A robotic lawn mower carries its battery in a bay that opens downward. This part closes the bay against spray and wet grass.

Datum: the centre of the bay's mouth, on the flat underside of the chassis; x runs to the rear.

- The mouth is 76 mm along x and 167 mm across.
- Six bosses end flush with the underside at (-52, 0), (44, 0), (-29, ±92.5) and (27, ±92.5). Each has a 3.1 mm pilot, 13.5 mm deep, for a 3.9 mm thread-forming screw. The underside is flat back to x = 45.3; from there the chassis's rear edge rounds off, with a radius of 2.5 mm.
- A closed-cell foam gasket, 2 mm thick, lies between. It has 7 mm holes at the screws and must end up 1.4 mm thick everywhere, however hard the screws are driven.
- The battery hangs on its own strap and doesn't load this part. Stones and stubble scrape it.
- Nothing may hang more than 12 mm below the underside.
- 20,000 a year.

The gasket needs an even squeeze that the screwdriver can't spoil. Six collars, 6.7 mm across and 1.4 mm high, pass through its 7 mm holes and seat on the chassis. They take the screws' force and leave the foam squeezed by 30%. The rear collar, though, reaches 2 mm past the flat, and over a rounded edge it would seat on only two thirds of its face. I therefore ask the chassis's designer to leave that edge square under the ear, for 20 mm across, centred on the screw. This would carry the flat back to x = 47.8, just past the collar, which ends at 47.35, so that all six would seat on their whole faces. Until the chassis is changed, the rear one still seats on only two thirds.

The plate is 3 mm thick and 200 mm across. It is 88 mm long, with two ears that bring it to 110 mm for the screws on the centre line. Three ribs, 2 mm wide and 4 mm deep, run across below, because the long span between the end screws would otherwise bow away from the foam. They also stand lower than the screw heads, but shield only the rear one from stones: the front screw lies ahead of them, and the four side screws lie beyond their ends. Those five heads get scraped. The whole hangs 8.4 mm below the chassis.

I mould it in glass-filled PP, which is stiff, doesn't rust and gives plate, collars and ribs in one shot. The sealing face lies wholly in one mould half, so no parting line crosses it.

The part in CadQuery (millimetres):

```python
"""Battery lid, as it sits in the mower: z runs up, and the brief's datum lies at (65, 0, 72)."""

import cadquery as cq

SIDES = (-1, 1)  # left, right
DRAFT = 1
BIG_HOLE = 4.6
SUMP_Z = 72
LID_SCREWS = [(13, 0), (109, 0), *[(x, s * 92.5) for x in (36, 92) for s in SIDES]]


def both(half):
    """A half outline on +y, and its mirror image."""
    return [*half, *[(p[0], -p[1], *p[2:]) for p in half[::-1] if p[1]]]


def level(z):
    return cq.Workplane("XY", origin=(0, 0, z))


# x, y and corner radius
LID_PLAN = both([(6, 9, 5), (21, 16, 5), (21, 100, 8), (109, 100, 15), (109, 14, 5), (116, 7, 5)])

GASKET_T, GASKET_HOLE = 1.4, 7  # squeezed from 2

lid = level(SUMP_Z - GASKET_T - 3).polyline([p[:2] for p in LID_PLAN]).close().extrude(3)
for x, y, r in LID_PLAN:
    corner = cq.selectors.NearestToPointSelector((x, y, SUMP_Z - GASKET_T - 1.5))
    lid = lid.edges("|Z").edges(corner).fillet(r)

# collars reach through the gasket, and take the screws' force
collars = level(SUMP_Z - GASKET_T).pushPoints(LID_SCREWS).circle((GASKET_HOLE - 0.3) / 2).extrude(GASKET_T)
holes = level(SUMP_Z).pushPoints(LID_SCREWS).circle(BIG_HOLE / 2).extrude(-5)
lid = lid.union(collars).cut(holes)

underside = cq.Plane(origin=(0, 0, SUMP_Z - GASKET_T - 3), xDir=(1, 0, 0), normal=(0, 0, -1))
for x in (45, 65, 85):
    rib = cq.Workplane(underside).center(x, 0).rect(2, 168).extrude(4, taper=DRAFT)
    lid = lid.union(rib)

result = lid
```
